Inside a buffer tank, a loose gel tray 276 mm long and 219 mm wide rests on a central platform between two acrylic walls 225 mm apart, and studs on those walls keep it in place. One stud design serves eight places, 3,200 a year: four with axes 148 mm from mid-length and 35.5 mm above the tank floor, which stop the tray lengthwise with about 5 mm of play at each end, and four at 131.5 mm and 22 mm, which catch the tray if it tips but stay clear of it when level. Each wall has blind seats 9 mm in diameter and 4.5 mm deep, the tray's underside lies 35.35 mm up with its ends bevelled 2.5 mm at 30° from vertical, the tray and gel weigh about 10 N, and the studs stand in buffer at up to 50 °C and are wiped and bleached.

A plain round stud works at both heights and needs no set angle. It is turned from acrylic rod, so it can be solvent cemented to the acrylic walls and stands the same dilute bleach.

The head is 12 mm in diameter. At the upper places that leaves the tray 5.5 mm of play before its bevel touches; at the lower ones the stud's top is at 28 mm, 7.35 mm under a level tray. The head stands 9 mm out from the wall. If the tray is pushed 6 mm away, against the opposite wall, they still overlap by 3 mm.

The spigot is 8.9 mm in diameter and 4 mm long, which leaves 0.05 mm all round and 0.5 mm at the bottom for cement, while the head's shoulder sits flat on the wall. All 10 N at the tip gives 10 x 9 / (π x 8.9³ / 32) = 1.3 MPa at the spigot's root. A 4 mm radius on the free end spares fingers and cloths.

CAD program (OpenSCAD, mm):

```openscad
// Stud. The upper studs stop the tray lengthwise, and the lower ones keep a tilted tray out of the wells.

$fn = 96;

CEMENT = 0.1;                             // play of a cemented round seat
STUD_D = 12;
STUD_L = 9;
STUD_R = 4;
SPIGOT_D = 9;
SPIGOT_L = 4;

module stud() {
    spigot_r = (SPIGOT_D - CEMENT) / 2;
    steps = $fn / 4;

    rotate_extrude()
        polygon([
            [0, -SPIGOT_L],
            [spigot_r, -SPIGOT_L],
            [spigot_r, 0],
            [STUD_D / 2, 0],
            // rounded top edge
            for (i = [0 : steps])
                let (a = 90 * i / steps)
                [STUD_D / 2 - STUD_R + STUD_R * cos(a), STUD_L - STUD_R + STUD_R * sin(a)],
            [0, STUD_L]
        ]);
}

stud();
```
